- Picks up liquid near the floor of a culture flask.
- Datum: centre of the flask's side mouth; depths are straight down from it.
- It hangs from a soft TPE tube of 6.0 bore, whose end points straight down at 59. The last 14 of that tube is straight and can take this part inside.
- A soft sleeve will be moulded over the joint and along the first 9 below it.
- Floor at 220. Leave no more than 15 of liquid, without touching the floor.
- The line further on has a 3.2 bore; nothing may be under 2.
- It must hold its line against slight side forces, and weigh under 10 g.
- Pull 15 N; gamma sterilised; 4 to 40 °C.
- 20,000 a year.

A straight, constant section calls for extruded tube, cut to length. Medical polypropylene is stiff enough: 0.02 N sideways at the end of 150 mm moves it about 0.2 mm. It weighs 3 g, where the same tube in steel would weigh 28 g and break the limit.

The outside is 6.35, which stretches the 6.0 bore by 6% and so grips before the sleeve is moulded. The bore is 3.2, like the line's.

The length is 152: 13 inside the soft tube's straight end and 139 below it. That puts the tip at 59 + 139 = 198, 22 above the floor, which leaves 7 more liquid than the brief allows. The tube must be 12 longer, 164 in all: its tip is then at 210, 10 above the floor, and it still weighs under 4 g. Both ends are cut square and chamfered by 0.5 outside, so the tube enters without scraping the soft bore, and either end can go in first.

The part in CadQuery (millimetres):

```python
"""Dip tube, z from its upper end down toward its tip; that end sits 46 below the centre of the flask's side mouth."""

import cadquery as cq

TUBE_R = 6.35 / 2
BORE_R = 3.2 / 2
DIP_L, DIP_CHAMFER = 152, 0.5

result = (
    cq.Workplane("XY")
    .circle(TUBE_R)
    .extrude(DIP_L)
    .faces("<Z or >Z")
    .chamfer(DIP_CHAMFER)
    .cut(cq.Workplane("XY").circle(BORE_R).extrude(DIP_L))
)
```
